A drone's antenna hoop stands over the canopy's tail, and this strut holds its left side. From the thumb screw at the strut's lower end, 4 mm in diameter, measure back and up. The hoop has two M3 threads, 95 and 111 mm back and both 69 mm up. The canopy has an M3 rubber nut 52 mm back and 26 mm up, but the shell is thermoformed and its hole wanders. The lower post, the hoop's cheek and the flange of the rubber nut lie in one upright plane, and the hoop's flank stands 4.8 mm outside it and should run on without a step. The hoop's pocket ends 118.6 mm back and 74.3 mm up. Allow 0.3 kg for hoop, antenna and leads, centred 135 mm back and shared by two struts, and 3 g in a landing. Sixty a year, used outdoors.

All the fixings lie in one plane, so a flat plate does the job, and a laser cuts its outline and holes in one go. I use 6061 at 4.76 mm (3/16 inch), which brings the outer face flush with the hoop's flank.

At 3 g this strut carries about 4.4 N, centred some 135 mm behind the thumb screw, or 0.6 N m. The sloping bar is at least 18 mm deep, so the stress is under 3 MPa. The thickness is there for the flush face and for the screw heads: M3 countersinks take 1.9 mm of it at the hoop, and nothing stands out there.

The canopy's screw gets a slot, 3.4 mm wide, that runs 24 mm up the strut from the nominal point. A shell whose hole lands high along that line can find its own place before the screw is tightened. The line climbs at 37°, so for a hole 1 mm straight up the strut must also swing 0.8° on the loose thumb screw. That lifts the hoop by about 2 mm, and twists it if the other side's hole is not as high. A hole nearer the thumb screw than the nominal 58 mm has only the 0.2 mm round the screw, and must be drilled to suit. The thumb screw has a plain 4.5 mm hole, which places the strut but does not stop it turning. Against the hoop's 0.6 N m there is only the thumb screw's grip and the canopy's screw 58 mm away, which must hold about 10 N if that grip fails, so both have to be tight before each flight. The upper end stops 0.6 mm short of the pocket's back, so it never holds the hoop off its seat.

The part in build123d (millimetres):

```python
"""Left strut."""

from functools import cache
from math import atan2, degrees, radians, sin, tan
from build123d import *

CLEAR = {2: 2.4, 2.5: 2.9, 3: 3.4, 4: 4.5}
STRUT_SCREW = (77, 269)
STRUT_KNOB = (25, 243)
STRUT_T = 4.76
STRUT_OUTLINE = [(16, 234), (42, 234), (143, 309), (143, 317), (112, 317), (36, 253), (16, 253)]
HOOP_SCREWS = [(120, 312), (136, 312)]
DOWN = (Align.CENTER, Align.CENTER, Align.MAX)


def at(point, way):
    """A place whose z points along way."""
    return Plane(origin=point, z_dir=way).location


def bore(places, d, depth):
    with Locations(*places):
        Cylinder(d / 2, depth, align=DOWN, mode=Mode.SUBTRACT)


def countersunk(places, d, depth):
    """Seats for ISO 10642 heads."""
    bore(places, CLEAR[d], depth)
    with Locations(*places):
        Cone(d / 2, 1.13 * d, 0.63 * d, align=DOWN, mode=Mode.SUBTRACT)


def rounded(plane, corners, radii):
    """A closed outline on plane, with a radius at each corner (0 leaves it sharp)."""
    points = [plane.from_local_coords(c) for c in corners]
    radii = radii if isinstance(radii, list) else [radii] * len(points)
    bends = []
    for before, corner, after, r in zip(points[-1:] + points, points, points[1:] + points[:1], radii):
        a, b = (before - corner).normalized(), (after - corner).normalized()
        half = radians(a.get_angle(b)) / 2
        bends.append((corner + a * (r / tan(half)), corner + (a + b).normalized() * (r / sin(half) - r), corner + b * (r / tan(half))))
    edges = []
    for bend, following, r in zip(bends, bends[1:] + bends[:1], radii):
        edges += [Edge.make_three_point_arc(*bend)] if r else []
        edges.append(Edge.make_line(bend[2], following[0]))
    return Wire(edges)


def strut(hand):
    """x runs back and y up, with the thumb screw at (25, 243); the left strut's z = 0 lies on the post and the hoop's cheek. The slot lets the canopy find its place along the strut."""
    slant = degrees(atan2(STRUT_OUTLINE[2][1] - STRUT_OUTLINE[1][1], STRUT_OUTLINE[2][0] - STRUT_OUTLINE[1][0]))
    with BuildPart() as part:
        with BuildSketch():
            add(Face(rounded(Plane.XY, STRUT_OUTLINE, [8, 8, 2, 2, 4, 8, 8])))
            with Locations(Pos(*STRUT_SCREW) * Rot(0, 0, slant) * Pos(12, 0)):
                SlotCenterToCenter(24, CLEAR[3], mode=Mode.SUBTRACT)
            with Locations(STRUT_KNOB):
                Circle(CLEAR[4] / 2, mode=Mode.SUBTRACT)
        extrude(amount=STRUT_T * hand)
        countersunk([at((y, z, STRUT_T * hand), (0, 0, hand)) for y, z in HOOP_SCREWS], 3, STRUT_T)
    return part.part


@cache
def make_left_strut():
    return strut(1)


result = make_left_strut()
```
